- Melts the plastic in a small 3D printer: takes heat from a cartridge and gives it to the nozzle.
- From below comes a nozzle with an M6 thread 7.5 mm long, of which the 1.5 mm next to its hexagon is relieved.
- From above comes a steel tube with 5 mm of M6 thread. The two must tighten against each other inside the block, or plastic leaks out.
- Heater: 6 × 20 mm cartridge, 12 V, 30 W. Thermistor: 3 × 15 mm cartridge. Both must be replaceable and must not work loose.
- The cooled heat sink begins 2 mm above the block.
- Working temperature 210 °C, from a cold start for every print.
- Quantity: 20 a year.

Heat has to spread evenly and quickly, so the block is aluminium, sawn from flat bar and milled to 16 × 24.5 × 12 mm. It weighs about 10 g: 10 × 0.9 × 190 / 30 W gives about a minute to 210 °C for the block alone, losses aside.

The height follows from the threads. The tube takes the top 5 mm and the nozzle the lower 7. The nozzle's hexagon then stops 0.5 mm short of the block, so it tightens on the tube and seals there. It still has about 6 mm of thread, one full diameter.

Both cartridges lie crosswise, on opposite sides of the thread. The thermistor is the closer, with about 1 mm of metal between its bore and the M6 hole, so it reads near the melt. The heater's bore is 5 mm from the thread.

An M3 set screw from below holds each cartridge. All threads are therefore cut from one side.

The part in FreeCAD (millimetres):

```python
"""Heater block. Its origin is on the nozzle's axis, in its underside."""

import FreeCAD as App
import Part
from FreeCAD import Vector

NOZZLE_THREAD = 6
BLOCK_W, BLOCK_FRONT, BLOCK_REAR = 16, -9, 15.5
BLOCK_H = 12
HEATER_D = 6
HEATER_Y = 11
HEATER_Z = 6
SENSOR_HOLE = 3.1
SENSOR_Y = -5.5
SENSOR_Z = 5.5

block = Part.makeBox(BLOCK_W, BLOCK_REAR - BLOCK_FRONT, BLOCK_H,
                     Vector(-BLOCK_W / 2, BLOCK_FRONT, 0))
block = block.cut(Part.makeCylinder(NOZZLE_THREAD / 2, BLOCK_H))  # M6
for y, z in ((HEATER_Y, HEATER_Z), (SENSOR_Y, SENSOR_Z)):
    block = block.cut(Part.makeCylinder(1.5, z, Vector(0, y, 0)))  # M3 set screws
block = block.cut(Part.makeCylinder(HEATER_D / 2, BLOCK_W,
                                    Vector(-BLOCK_W / 2, HEATER_Y, HEATER_Z), Vector(1, 0, 0)))
block = block.cut(Part.makeCylinder(SENSOR_HOLE / 2, BLOCK_W,
                                    Vector(-BLOCK_W / 2, SENSOR_Y, SENSOR_Z), Vector(1, 0, 0)))

result = block.removeSplitter()
Part.show(result)
```
